A lifting mast is made of two upright steel tubes, each 200 mm wide and 150 mm deep with a 4 mm wall, standing 72 mm apart. Their tops are open. This part closes them.

- Datum: the middle of the gap, at the tubes' top ends. The pair measures 472 x 150 mm over all.
- It keeps hose water out of both tubes and ties their tops together.
- It is welded on with the rest of the mast, from outside.
- Guide blocks are slid onto the mast's rails from above. They pass 14 mm in front of the tubes' front faces, and nothing may reach that far.
- It carries no working load. 20 a year.

One plate over both tubes closes two openings and ties them in a single piece; two separate lids would do only the first. It is laser-cut from 5 mm S235, the same steel as the tubes, and painted with the mast.

I make it 490 x 168 mm, so it stands 9 mm proud of the tubes all round. That ledge gives a fillet weld somewhere to sit, and the tube ends need no bevel. At the front, 9 mm still leaves 5 mm to the passing guide blocks.

The corners are rounded to 8 mm. There are no holes, since any hole would let in the water that the plate is there to stop.

CAD program (CadQuery, mm):

```python
"""Mast plate."""

import cadquery as cq

UPRIGHT_W = 200
UPRIGHT_H = 150
MAST_GAP = 72
MAST_PLATE_T = 5
MAST_X = MAST_GAP / 2 + UPRIGHT_W
MAST_FOOT_L = 2 * MAST_X + 18


result = (
    cq.Workplane("XY")
    .rect(MAST_FOOT_L, UPRIGHT_H + 18)
    .extrude(MAST_PLATE_T)
    .edges("|Z")
    .fillet(8)
)
```
